A 510 kg cargo drone lands on two of these runners, one on each side. Positions are measured along the runner from its middle.

- Two legs of 40 mm titanium grade 2 tube stand on it, 810 mm ahead of and behind the middle. Their feet are notched to fit the runner and joined to it permanently.
- It must reach at least 900 mm each way, so that the aircraft doesn't tip.
- The front must ride over grass and small stones instead of digging in.
- The rear end takes a rubber sleeve that shrinks to fit. Once shrunk it is 4.5 mm thick, and it starts 845 mm behind the middle.
- Landing at 2 g puts 2.5 kN into each leg. The rear end may touch first and take one leg's share alone.
- Outdoors, wet, -20 to 65 °C. Low weight matters more than price.
- 80 a year.

The brief's hard case is the rear end touching first. The tube ends 1045 mm behind the middle, 235 mm past the leg, so 2.5 kN bends it with 588 N m. A 45 × 2 tube has a section modulus of 2.78 cm³, which gives 211 MPa. Titanium grade 2 yields at 275 and welds to the legs without a change of metal. A 1.5 mm wall would reach 272 and leave nothing in hand.

On firm, level ground the rubber sleeve holds the tail up by 4.5 mm, so the front rests where its bend begins. At 2 g that is about 2.2 kN, 275 mm ahead of the leg, and gives 217 MPa.

At the front the tube runs straight to 1085 mm and then turns up through 90° on a 100 mm radius. The nose ends 165 mm above the runner's axis, so it rides over what it meets. The straight run ends 275 mm past the leg, so a nose-first touchdown at 2.5 kN would reach about 250 MPa, close to yield. One mandrel bend makes it, with no joint at the place that hits stones. The last 65 mm are straight, which gives the bender's clamp a grip.

The nose's 41 mm bore faces up. Left open, it would let rain run in, and with the tail held up the rain would stay in the tube. So a push-in plastic plug for 45 × 2 tube, bedded in sealant, closes the nose once the legs are welded on. The plug and the rubber sleeve are pieces of their own, and the program leaves them out.

CAD program (FreeCAD, mm):

```python
"""Skid."""

import FreeCAD as App
import Part
from FreeCAD import Vector

SKID = (45, 2)
SKID_TAIL = 1045
SKID_NOSE = 1085
SKID_BEND = 100
SKID_RISE = 65

X = Vector(1, 0, 0)
Y = Vector(0, 1, 0)
Z = Vector(0, 0, 1)

# tube section at the tail
tail = Vector(0, -SKID_TAIL, 0)
outer = Part.Face(Part.Wire(Part.makeCircle(SKID[0] / 2, tail, Y)))
inner = Part.Face(Part.Wire(Part.makeCircle(SKID[0] / 2 - SKID[1], tail, Y)))
section = outer.cut(inner).Faces[0]

run = section.extrude(Y * (SKID_TAIL + SKID_NOSE))

bend_centre = Vector(0, SKID_NOSE, SKID_BEND)
bend_start = section.translated(Y * (SKID_TAIL + SKID_NOSE))
bend = bend_start.revolve(bend_centre, X, 90)

bend_end = bend_start.rotated(bend_centre, X, 90)
rise = bend_end.extrude(Z * SKID_RISE)  # a push-in plug closes this end

result = run.multiFuse([bend, rise]).removeSplitter()
Part.show(result)
```
